Falling screws and small parts must be kept off the ball screw and guide of a linear axis by a fixed cover, 1,200 a year, that the moving saddle surrounds on all sides. Measured from the bed and the centre plane, it rests at z 53 on two blocks, one ending at x −11 and one starting at x 449, with ribs 34 mm wide above shoulders at z 46.5, each with an M4 thread on the centre line, at x −17 and 459, and it lies between an end plate at x −30 and a hood at x 509. The saddle's tunnel leaves it y ±25 at the sides and z 57 at the top, falling to 55 at the edges, with the saddle's core below reaching z 52 out to y ±17.5 and falling to 50.5 at its sides, y ±19.5, and its arms z 46 beyond them; the base's walls end at z 40, and the gap above them should be small.

The cover spans 460 mm between its two blocks and may not touch the saddle, so it needs depth at its edges. An extruded 6063-T6 profile gives that with no forming. It is 48 mm wide, which leaves 1 mm to the tunnel on each side, and its top is crowned by 2 mm to z 56.

Lips 3.5 mm thick reach down to z 47. They stiffen the section and narrow the open slot above the base to 7 mm, just enough for the saddle's arms. The cover sags about 0.05 mm under its own weight. A push of some 25 N at mid-span closes the 1 mm gap, so it is a guard and not a shelf.

It is sawn to 538 mm, 0.5 mm short at each end, and drilled for one M4 screw at each block. With the same section all along, it slides out lengthwise through the saddle.

The part in OpenSCAD (millimetres):

```openscad
// Top cover.

$fn = 96;

CLEAR = 4.5; // M4
DIE_R = 0.5; // corners of the extrusions
BASE_X = -30;
COVER_W = 48;
COVER_TOP = 56;
CROWN = 2;
COVER_UNDER = 53; // its underside
COVER_FLAT = 36;
COVER_EAVES = 51.5;
LIP_Z = 47;
LIP_T = 3.5; // the lips' thickness
COVER_PLAY = 0.5; // at each end
GROOVE_Y = 18;
GROOVE_W = 1;
GROOVE_DEEP = 0.4;
COVER_SCREWS = [-17, 459]; // x
HOOD_X = 509;
eps = 0.01;

// A closed outline from its half at +y.
function both_sides(half) =
    concat(half, [for (i = [len(half) - 1 : -1 : 0]) [-half[i][0], half[i][1]]]);

// Height of the cover's crowned top.
function crown_z(y) =
    let (radius = (pow(COVER_W / 2, 2) + pow(CROWN, 2)) / (2 * CROWN))
    COVER_TOP - radius + sqrt(pow(radius, 2) - pow(y, 2));

module cover_section() {
    side = COVER_W / 2;
    difference() {
        // inner corners, then outer ones
        offset(r = -DIE_R) offset(delta = DIE_R)
            offset(r = DIE_R) offset(delta = -DIE_R)
                polygon(concat(
                    both_sides([
                        [side, LIP_Z],
                        [side - LIP_T, LIP_Z],
                        [side - LIP_T, COVER_EAVES],
                        [COVER_FLAT / 2, COVER_UNDER]
                    ]),
                    [for (y = [-side : 1 : side]) [y, crown_z(y)]]
                ));
        for (y = [-GROOVE_Y, GROOVE_Y])
            translate([y, crown_z(y) - GROOVE_DEEP + GROOVE_W / 2])
                circle(d = GROOVE_W);
    }
}

COVER_SPAN = [BASE_X + COVER_PLAY, HOOD_X - COVER_PLAY];

module cover() {
    difference() {
        translate([COVER_SPAN[0], 0, 0])
            rotate([90, 0, 90])
                linear_extrude(COVER_SPAN[1] - COVER_SPAN[0])
                    cover_section();
        for (x = COVER_SCREWS)
            translate([x, 0, COVER_UNDER - eps])
                cylinder(d = CLEAR, h = COVER_TOP - COVER_UNDER + 2 * eps);
    }
}

cover();
```
